An optical sensor must tell whether a car's lid lies in a robot's lifting hook. Design its holder, which sits on the hook's flat outer face.

Datum is the hook's pivot, with x down the shank. Two sensor wires come up through a 16 mm hole at the datum. The hook has M4 threads at x -4 and 90, y ±17.5. The lid lies in the hook's throat, which has a radius of 36 about x 590, y 0, and rests on its floor at x 626; it extends well past this face of the hook. The sensor is an M18 x 1 barrel, 50 long, with a lock nut and a small plug at its back; it can be set to see 520 mm.

The hook swings, and gets knocked and sprayed with paint. Wires and plug must be covered. One per robot, 100 robots a year.

The sensor should look straight down the shank, so that it sees the lid in every position of the hook. That puts its barrel parallel to the face, 16 mm above it, with its front at x 112, 514 mm from the throat's floor. A lid that rests there is within the sensor's 520 mm, but by only 6 mm, so it must be set to its full 520.

The holder is a block of 6061, 128 x 44 x 30 mm, milled hollow from below. The hook's face closes it. The pocket starts 14 mm behind the pivot, so it covers the wire hole, and leaves about 75 mm behind the barrel for the plug and a gentle bend.

The front wall is 10 mm thick and tapped M18 x 1, so the barrel screws in and its nut locks it. The side walls are 9 mm, enough to take four M4 x 40 screws through their full height. The roof is 3 mm. Rounded corners shed knocks and paint.

The model, in CadQuery:

```python
"""Sensor housing. z = 0 is the hook's inner face; the housing sits on the outer one, at z = 20."""

import cadquery as cq

CLEARANCE = {3: 3.4, 4: 4.5, 5: 5.5, 6: 6.6, 8: 9, 10: 11, 12: 13.5, 16: 17.5, 20: 22}  # ISO 273, medium


def grid_of(xs, ys):
    return tuple((x, y) for x in xs for y in ys)


def oblong(x0, x1, y0, y1, r, height):
    """A block on the hook's outer face, with rounded upright edges."""
    return (
        cq.Workplane("XY", origin=(x0, y0, HOOK_THICKNESS))
        .box(x1 - x0, y1 - y0, height, centered=False)
        .edges("|Z")
        .fillet(r)
    )


HOOK_THICKNESS = 20
SENSOR_BOX_END, SENSOR_BOX_HEIGHT = 104, 30
SENSOR_ROOM_DEPTH = 27
SENSOR_BOLTS, SENSOR_BOLT_SIZE = grid_of((-4, 90), (-17.5, 17.5)), 4
SENSOR = (SENSOR_BOX_END, 0, HOOK_THICKNESS + 16)
SENSOR_THREAD = 18

housing = oblong(-24, SENSOR_BOX_END, -22, 22, 8, SENSOR_BOX_HEIGHT)
room = oblong(-14, SENSOR_BOX_END - 10, -13, 13, 8, SENSOR_ROOM_DEPTH)
thread = cq.Workplane("YZ", origin=SENSOR).circle(SENSOR_THREAD / 2).extrude(-14)
bolt_holes = (
    cq.Workplane("XY", origin=(0, 0, HOOK_THICKNESS))
    .pushPoints(SENSOR_BOLTS)
    .circle(CLEARANCE[SENSOR_BOLT_SIZE] / 2)
    .extrude(SENSOR_BOX_HEIGHT)
)

result = housing.cut(room).cut(thread).cut(bolt_holes)
```
